Once a threaded tube fitting is seated in its PTFE block, this pin stops it from unscrewing. From the block's end face, a 2.4 mm hole runs 8 deep, parallel to the fitting's axis and 11.8 from it; outside, the fitting's 3 mm thick collar has an open fork 2.8 wide round the pin, and a wrench hexagon begins 5.3 out, with corners reaching 10.4 from the axis, which the pin must pass on its way in. Tube twist of 0.2 N m puts 17 N sideways on it at the collar, acid fumes surround it, it must not creep out under shaking, and 4,000 are needed a year.

The pin must be stiff, proof against fumes and free of metal, so it is turned from PEEK rod in one pass.

At 2.5 diameter it grips the 2.4 hole by 0.1, passes the hexagon's corners by 0.15 and leaves the fork a little play. It is 12.8 long: 8 in the block and 4.8 outside, which clears the collar by 1.8 and ends 0.5 short of the hexagon. Three barbs, 1.5 apart with a 2.1 root, let the PTFE creep in behind them and hold the pin.

Taking the support to start 2 mm inside the soft block, 17 N x 3.5 mm gives 60 N mm, or 39 MPa in bending. PEEK bears more than twice that. The free end has a 0.3 chamfer.

The model, in build123d:

```python
"""Lock pin."""

from build123d import *

GRIP = 0.1  # on the diameter of what is pressed into a bore
LEAD = 0.3  # lead-in chamfers
PIN_D = 2.4
PIN_PROUD = 4.8
PIN_DEPTH, BARBS, BARB_PITCH, BARB_ROOT = 8, 3, 1.5, 2.1


def half_section(*points):
    """What is revolved about z: points are (diameter, z) or (diameter, z, corner radius)."""
    with BuildSketch(Plane.XZ) as half:
        Polygon(*[(p[0] / 2, p[1]) for p in points], align=None)
        for d, z, radius in (p for p in points if len(p) == 3):
            fillet(half.vertices().sort_by_distance((d / 2, z, 0))[0], radius)
    return half.sketch


def pin_outline():
    """From the buried end, over the barbs that the PTFE creeps behind, to the free end."""
    d, length = PIN_D + GRIP, PIN_DEPTH + PIN_PROUD
    barbs = [(size, (n + 1) * BARB_PITCH) for n in range(BARBS) for size in (d, BARB_ROOT)]
    return [(BARB_ROOT, 0), *barbs, (d, (BARBS + 1) * BARB_PITCH), (d, length - LEAD), (d - 2 * LEAD, length)]


with BuildPart() as pin:
    revolve(half_section((0, 0), *pin_outline(), (0, PIN_DEPTH + PIN_PROUD)))

result = pin.part
```
